Cables run through the middle of a robot joint, where a hollow motor shaft spins at up to 4,800 rpm. They must never touch it.

Heights along the joint's axis, from the reducer's input end:
- The motor shaft's bore is 18 mm, from -65 to +12 mm.
- The slowly turning output has a 17.06 mm bore, from +12 to its end face at +43 mm. The guard must turn with it and not stand out of that face.
- A circuit board behind the motor ends at -71 mm, and the cables must be covered past it.
- Inside pass two 3.4 mm cores, a 3 mm lead and a 4 mm air tube. They twist by up to 170° each way.
- One joint in each robot has it: 40 a year.

Room is the whole problem: the guard needs clearance outside and as much bore as possible inside. A thin stainless tube gives both. It is cut from stock and deburred, with no other work.

The outside is 17 mm. That leaves 0.5 mm all round inside the spinning shaft and slides into the output's bore with 0.06 mm of play for adhesive. Ordinary drawn tube can be 0.1 mm over size and would then not go in, so the stock must measure 16.95 to 17.02 mm outside. A year's guards take under 5 m of it, so it is enough to measure and pick one length. The bond is 31 mm long, and the other 84 mm stand free. A wall of 0.5 mm leaves a 16 mm bore for the cores and the air tube.

It is 115 mm long, from the output's face to 1 mm past the circuit board. Stainless steel is stiff at this wall and needs no coating that could flake onto the cables.

The model, in CadQuery:

```python
"""Cable guard 32. Turns with the output, and keeps the cables off the motor's hollow shaft."""

import cadquery as cq

LENGTH = 43
STACK = 26
BEARING = (25, 37, 7)
BORE = 18
BRAKE_L = 16
DRIVER_L = 6
LIP = 1.5
ENCODER_L = 3
WINDING_GAP = 1.5
GUARD_WALL = 0.5


def ring(bore, d, z0, z1):
    return cq.Workplane("XY", origin=(0, 0, z0)).circle(d / 2).circle(bore / 2).extrude(z1 - z0)


# Heights along a cartridge; the reducer stands on z = 0 and the motor hangs below.
wall = BEARING[2] + LIP
can_end = -wall - LIP - STACK - WINDING_GAP - LIP
cap_end = can_end - BEARING[2]
brake_end = cap_end - BRAKE_L
driver_end = brake_end - ENCODER_L - DRIVER_L

d = BORE - 1

result = ring(d - 2 * GUARD_WALL, d, driver_end - 1, LENGTH)
```
